This cap closes the inner end of a pool robot's hollow roller drum and is also the roller's inner bearing.

Given, in mm from the middle of the fixed axle support:

- The support reaches to 4.0, and the cap turns beside it.
- The drum, of acetal, ends at 6.3. It is 59.6 across there, with a bore of 54.8 that is 3 deep.
- The axle is a fixed, bright 8 mm stainless bar.
- Radial load: up to about 50 N, from the robot's weight and, in a jam, the belts' pull on the drum's outer end.
- Speed: 39 rpm, in pool water that carries grit.
- Water must flow in and out of the drum through the cap.
- The joint with the drum is never opened.
- Four per robot, 40,000 a year.

Since the joint is permanent and round, the cap is spin-welded, and that calls for the drum's own material, acetal. It also runs on wet steel without grease.

A flange, 1.7 mm thick, covers the drum's end and leaves 0.6 mm to the support. It is 58.6 mm across, a little less than the drum, so that it never stands proud of it. A ring behind it enters the bore and takes the weld. The ring is moulded 55.4 mm across, so that 0.3 mm melts all round; a push fit, only 0.08 mm larger than the bore, would leave almost nothing to melt. Its chamfered tip is 54.4 mm across, and so still enters the bore and centres the cap. A groove in the flange round the ring, 0.8 mm wide and 0.6 mm deep, has room for over half of the melt, and the rest goes into the drum. Without it, melt could hold the flange off the drum's end and use up the gap to the support.

The hub is 13 mm long to steady the roller on the axle. Its bore is 8.24 mm at the narrowest, 0.5 mm behind the flange's face, and opens to 8.52 mm at the far end. Two core pins meet at the narrow place, so any flash lies where the axle soon wears it off. Four 6 mm holes in the flange pass the water.

The part in CadQuery (millimetres):

```python
"""End cap."""

import math
import cadquery as cq

DRAFT = 0.6  # degrees, the taper of the drum's outside
SLOPE = math.tan(math.radians(DRAFT))
AXLE_D = 8
DRUM_D = 56.5
DRUM_WALL = 2.5
DRUM_X0 = 6.3
DRUM_X1 = 154.8
SUPPORT_T = 8
WELD_MELT = 0.3  # stock on the ring, all round, that melts in the spin weld


def turned(profile):
    """A body of revolution from corners (radius, height)."""
    return cq.Workplane("XZ").polyline(profile).close().revolve(360, (0, 0, 0), (0, 1, 0))


def drum_r(z):
    return DRUM_D / 2 + (DRUM_X1 - z) * SLOPE


CAP_SEAT_R, CAP_SEAT_L, CAP_X = drum_r(DRUM_X0) - DRUM_WALL + 0.1, 3, SUPPORT_T / 2 + 0.6

z, r, bore = CAP_X, CAP_SEAT_R + WELD_MELT, AXLE_D / 2 + 0.12
cap = turned([(bore + 0.5, z), (drum_r(DRUM_X0) - 0.5, z), (drum_r(DRUM_X0) - 0.5, DRUM_X0),
              (r + 0.8, DRUM_X0), (r + 0.7, DRUM_X0 - 0.6), (r, DRUM_X0 - 0.6),  # groove for the melt
              (r, DRUM_X0 + CAP_SEAT_L - 0.6), (r - 0.5, DRUM_X0 + CAP_SEAT_L - 0.1),
              (r - 2, DRUM_X0 + CAP_SEAT_L - 0.1), (r - 2.1, DRUM_X0), (6.8, DRUM_X0),
              (6.6, z + 13), (bore + 0.14, z + 13), (bore, z + 0.5)])
cap = cap.cut(cq.Workplane("XY").workplane(offset=z).polarArray(16, 0, 360, 4).circle(3).extrude(3))

result = cap
```
